In a holding brake, springs push this part against a friction disc, and a coil pulls it back by 0.2 mm to free the disc. It must not turn.

Round the shaft's axis, with angles anticlockwise as seen from the coil:
- Middle: the shaft, 24 across, turns inside you.
- Coil side: a 100 mm core with a 27 bore. Its groove lies between radii 27 and 38, and the flux is 2.1 mWb. Six springs, 9 across and 150 N each, press at radius 44, at 15° and every 60° on.
- Disc side: friction from radius 28 to 38.5. A 40 mm toothed hub stands 1 mm past the disc into your space.
- Three fixed posts, 8 across, at radius 44 at 105, 225 and 345°.
- Screwdriver access at radius 44 at 45, 165 and 285°, 10 wide.
- An 8 mm cable at radius 53.5, at 120°.

The brake holds 18 N m, half of it through you. 1,500 a year.

It carries the coil's flux, so it must be soft magnetic steel: S235. The outline is laser cut, the recess is milled, and both faces are ground, since thickness sets the 0.2 mm gap.

Thickness follows from the flux. At radius 27 the section is 2π × 27 × 7.8 = 1,320 mm², which gives 2.1 mWb / 1,320 mm² = 1.6 T, just short of saturation.

On the disc side a recess of 43 × 3 mm clears the hub by 2 mm in depth and 1.5 at the side. Its 4.8 mm floor carries half the flux, at 1.7 T.

Three 8.2 mm holes slide on the posts, which take the torque: 9 N m / 0.044 m / 3 = 68 N each. The three screws are reached through notches 10 mm wide, open to the rim. A fourth notch, an arc of 8 mm radius about the cable's middle, passes the cable with 4 mm to spare. All of them miss the six places where the springs press.

CAD program (FreeCAD, mm):

```python
"""Brake armature, with its disc side on z = 0 and its coil side up."""

import math
import FreeCAD as App
import Part
from FreeCAD import Vector

OUTLET_ANGLE = 120  # the power lead runs back from the winding at this angle round the shaft
BRAKE_D, BRAKE_BORE = 100, 27
LEAD_NOTCH_D = 16
ACCESS_W = 10
BRAKE_CIRCLE = 88  # of its bolts, its springs and the screws that hold it
BRAKE_BOLT_ANGLES = (105, 225, 345)
CORE_SCREW_ANGLES = (45, 165, 285)
ARMATURE_T = 7.8
HUB_RECESS_D, HUB_RECESS_DEPTH = 43, 3
SPACER_D = 8
SPACER_PLAY = 0.2
OUTLET_R = 53.5


def polar(r, degrees):
    return r * math.cos(math.radians(degrees)), r * math.sin(math.radians(degrees))


def on_circle(d, angles, z=0):
    return [Vector(*polar(d / 2, a), z) for a in angles]


def tongue(r, width, angle, height, run=10):
    """Round-nosed boss or notch on radius r that runs outward."""
    h = width / 2
    a, b = Vector(r, -h, 0), Vector(r + run, -h, 0)
    c, d = Vector(r + run, h, 0), Vector(r, h, 0)
    wire = Part.Wire([
        Part.LineSegment(a, b).toShape(),
        Part.Arc(b, Vector(r + run + h, 0, 0), c).toShape(),
        Part.LineSegment(c, d).toShape(),
        Part.Arc(d, Vector(r - h, 0, 0), a).toShape(),
    ])
    solid = Part.Face(wire).extrude(Vector(0, 0, height))
    return solid.rotated(Vector(0, 0, 0), Vector(0, 0, 1), angle)


PLATE_NOTCHES = [*[(a, BRAKE_CIRCLE / 2, ACCESS_W) for a in CORE_SCREW_ANGLES], (OUTLET_ANGLE, OUTLET_R, LEAD_NOTCH_D)]


def brake_plate(bore, hole, thickness):
    plate = Part.makeCylinder(BRAKE_D / 2, thickness)
    plate = plate.cut(Part.makeCylinder(bore / 2, thickness))
    for point in on_circle(BRAKE_CIRCLE, BRAKE_BOLT_ANGLES):
        plate = plate.cut(Part.makeCylinder(hole / 2, thickness, point))
    for angle, r, width in PLATE_NOTCHES:
        plate = plate.cut(tongue(r, width, angle, thickness))
    return plate


armature = brake_plate(BRAKE_BORE, SPACER_D + SPACER_PLAY, ARMATURE_T)  # it rides on the spacers, which take the braking torque
armature = armature.cut(Part.makeCylinder(HUB_RECESS_D / 2, HUB_RECESS_DEPTH))  # clears the hub

result = armature.removeSplitter()
Part.show(result)
```
